- Rear socket panel in the fixed base of a camera head. Origin: outer face, middle of the bottom edge; seen from inside, x right, y up.
- BNC 1/2-28 with flat: (−39, 17), (20, 16.5), (30, 32).
- HDMI 15 × 5.6: (−43, 36.5), M3 8.5 below.
- RJ45 16 × 16.5: (44.6, 17.8), (−21.5, 27.1).
- Switch 14 × 9: (−16, 12.5). Inlet Ø10: (−1, 16). Terminals 21 × 11: (1, 28.5). Receiver Ø6: (49, 31.5).
- Board posts, shank Ø4.2: (−29.3, 9), (9, 9), (30.3, 9), (42, 38.5).
- M3 for the guard bar (±50, 6) and the base shell (±17, 44).
- Floor plate at y 0: tapped M3 at x ±30, 21 inside the face.
- Recess 115 wide; the opening in its wall, for the foot, is 107.6 wide at the floor. An arm turns overhead at y 53.
- Plugs push with 50 N. Indoors, 2,000 yearly.

Ten sockets and controls and a plate to stand on suggest one sheet with one bend. I use 1.2 mm DC01, laser-cut and powder-coated; the socket pattern then needs no tool.

The face is 110 × 49.5 mm, which leaves 2.5 mm at each side and at least 3.5 mm under the arm. The foot runs 26 mm inward over the floor plate's screws. It is 106.8 mm wide, which leaves 0.4 mm at each side in the wall's opening. With the foot held below and two screws at y 44, a plug's push is carried at both edges.

Cut-outs are 0.2 mm larger than the sockets all round, the BNC holes 0.1 mm. The BNC holes keep a flat, so the bayonet can't twist the socket. The guard bar's holes end 1.9 mm above the bend and would be pulled oval by it, so they are drilled after bending.

The model, in FreeCAD:

```python
"""Base panel."""

import math
import FreeCAD as App
import Part
from FreeCAD import Vector

CLEAR = {3: 3.4}
PLATE_TOP = 7
GUARD_X = 50
GUARD_Z = 13
PANEL_T = 1.2
CLINCH_D = 4.2
BASE_PANEL_HALF = 55
BASE_PANEL_H = 49.5
BASE_PANEL_FOOT = 26
BASE_FOOT_HALF = 53.4
BASE_PANEL_SCREWS, BASE_PANEL_TIES = ((-30, 21), (30, 21)), ((-17, 44), (17, 44))  # to the plate and to the shell
SOCKETS = {
    "HDMI socket": (15, 5.6),
    "RJ45 socket": (16, 16.5),
    "DC socket": (10, None),
    "Power switch": (14, 9),
    "Terminal block": (21, 11),
    "IR receiver": (6, None),
}
BNC_THREAD = 12.7
BNC_FLAT = 5.8
HDMI_SCREW = 8.5
BASE_PORTS = (("BNC socket", -39, 17), ("BNC socket", 20, 16.5), ("BNC socket", 30, 32), ("HDMI socket", -43, 36.5), ("RJ45 socket", 44.6, 17.8), ("RJ45 socket", -21.5, 27.1),
              ("Power switch", -16, 12.5), ("DC socket", -1, 16), ("Terminal block", 1, 28.5), ("IR receiver", 49, 31.5))
BASE_POSTS = ((-29.3, 9), (9, 9), (30.3, 9), (42, 38.5))


def box(x0, x1, y0, y1, r=0):
    return [(x0, y0, r), (x1, y0, r), (x1, y1, r), (x0, y1, r)]


def both(half):
    """A right half, from bottom to top, and its mirror image."""
    return [*half, *((-p[0], *p[1:]) for p in reversed(half))]


def rim(points):
    """The closed wire of an outline."""
    spots = [Vector(p[0], p[1], 0) for p in points]
    ends, edges = [], []
    for k, p in enumerate(points):
        spot, r = spots[k], p[2] if len(p) > 2 else 0
        a = (spot - spots[k - 1]).normalize()
        b = (spots[(k + 1) % len(spots)] - spot).normalize()
        turn = a.getAngle(b)
        reach = r * math.tan(turn / 2)
        middle = spot + (b - a).normalize() * (r * (1 / math.cos(turn / 2) - 1)) if r else None
        ends.append((spot - a * reach, middle, spot + b * reach))
    for (start, middle, end), after in zip(ends, ends[1:] + ends[:1]):
        if middle is not None:
            edges.append(Part.Arc(start, middle, end).toShape())
        edges.append(Part.LineSegment(end, after[0]).toShape())
    return Part.Wire(edges)


def prism(wire):
    return Part.Face(wire).extrude(Vector(0, 0, PANEL_T))


def round_hole(x, y, d):
    return Part.makeCylinder(d / 2, PANEL_T, Vector(x, y, 0))


def socket_hole(kind, x, y):
    if kind == "BNC socket":  # with a flat, against the bayonet's twist
        r = BNC_THREAD / 2 + 0.1
        flat = BNC_FLAT + 0.1
        half = math.sqrt(r ** 2 - flat ** 2)
        left, right = Vector(x - half, y + flat, 0), Vector(x + half, y + flat, 0)
        arc = Part.Arc(left, Vector(x, y - r, 0), right)
        return prism(Part.Wire([arc.toShape(), Part.LineSegment(right, left).toShape()]))
    w, h = SOCKETS[kind]
    if h is None:
        return round_hole(x, y, w + 0.4)
    return prism(rim(box(x - w / 2 - 0.2, x + w / 2 + 0.2, y - h / 2 - 0.2, y + h / 2 + 0.2, 0.2)))


GUARD_SCREWS = [(s * GUARD_X, GUARD_Z - PLATE_TOP) for s in (-1, 1)]
BASE_HDMI_SCREW = (BASE_PORTS[3][1], BASE_PORTS[3][2] - HDMI_SCREW)

# The plate lies on z = 0
plate = prism(rim(both([(BASE_FOOT_HALF, 2 * PANEL_T), (BASE_FOOT_HALF, 3 * PANEL_T), (BASE_PANEL_HALF, 5 * PANEL_T, 1), (BASE_PANEL_HALF, BASE_PANEL_H, 2)])))
holes = [socket_hole(*port) for port in BASE_PORTS]
holes += [round_hole(*p, CLINCH_D) for p in BASE_POSTS]
holes += [round_hole(*p, CLEAR[3]) for p in (*GUARD_SCREWS, *BASE_PANEL_TIES, BASE_HDMI_SCREW)]
plate = plate.cut(holes)

# The flange stands behind y = 0
flange = prism(rim(both([(BASE_FOOT_HALF, 2 * PANEL_T), (BASE_FOOT_HALF, BASE_PANEL_FOOT, 2)])))
flange = flange.cut([round_hole(*p, CLEAR[3]) for p in BASE_PANEL_SCREWS])
flange.Placement = App.Placement(Vector(0, PANEL_T, 0), App.Rotation(Vector(1, 0, 0), 90))

# One square bend along x joins them
bend = 2 * PANEL_T
section = Part.makePolygon([
    Vector(-BASE_FOOT_HALF, bend, 0),
    Vector(BASE_FOOT_HALF, bend, 0),
    Vector(BASE_FOOT_HALF, bend, PANEL_T),
    Vector(-BASE_FOOT_HALF, bend, PANEL_T),
    Vector(-BASE_FOOT_HALF, bend, 0),
])
quarter = Part.Face(section).revolve(Vector(0, bend, bend), Vector(1, 0, 0), -90)

result = plate.multiFuse([quarter, flange]).removeSplitter()
Part.show(result)
```
